A servo tilts a drone's camera through a link with some play in its pins and gears. We want a spring that always presses the lens downward, so that the play never shows in the picture. Over the whole travel, from level to 90° down, it should give at least 1 mN m. It may never take more than half the servo's 7 mN m.

It sits round the camera's left pivot boss, 4.2 mm in diameter and up to 4.3 mm at its root, in a gap 3.6 mm wide. A moving link passes 3.7 mm from the axis.

With the camera level, measured from the axis, it can push on two things. On the camera there is a 1.5 mm peg, 6 mm ahead and 3.4 mm below. On the fixed carrier a post has its flat top 2.65 mm below, between 11.8 and 12.8 mm behind.

Make it for 200,000 drones a year.

The torque must change little over 90°, so the spring has to be soft and wound up well beyond that angle. A torsion coil fits round the boss and does this in one piece of wire.

Fitted with the camera level, it has six turns of 0.3 mm spring steel at a mean diameter of 5 mm. It is then wound up by 200°. With its legs it gives about 0.81 mN m per radian, so 0.81 x 3.49 = 2.8 mN m at level. Looking down, 110° remain and it gives 0.81 x 1.92 = 1.6 mN m. Bending stress peaks near 1,100 MPa, moderate for hard-drawn wire this thin.

The coil's bore is 4.7 mm, clear of the boss, and its outside is 5.3 mm, clear of the link. At a pitch of 0.42 mm it takes up less than 3 mm of the gap.

Both legs are straight: 7 mm forward onto the peg and 13.5 mm back onto the post. A wire former makes it without further bends.

The part in build123d (millimetres):

```python
"""Tilt spring."""

from functools import cache
from build123d import *

SPRING_WIRE = 0.3
SPRING_R = 2.5
SPRING_TURNS = 6
SPRING_PITCH = 0.42
SPRING_LEGS = (7, 13.5)


@cache
def make_tilt_spring():
    """Torsion spring round the left pivot boss. It presses the lens down with 2.8 mN m when level and 1.6 when looking down, so that pins and gears lie on one side of their play.

    Drawn wound up, as fitted with the camera level: z is the pivot's axis and points left, -y points ahead and +x down."""
    front, rear = SPRING_LEGS
    with BuildPart() as part:
        coil = Edge.make_helix(SPRING_PITCH, SPRING_PITCH * SPRING_TURNS, SPRING_R)
        path = Wire([Edge.make_line(coil @ 0 - Vector(0, front), coil @ 0), coil, Edge.make_line(coil @ 1, coil @ 1 + Vector(0, rear))])
        add(Solid.sweep(Face(Wire.make_circle(SPRING_WIRE / 2, Plane(path @ 0, z_dir=path % 0))), path, is_frenet=True))
    return part.part


result = make_tilt_spring()
```
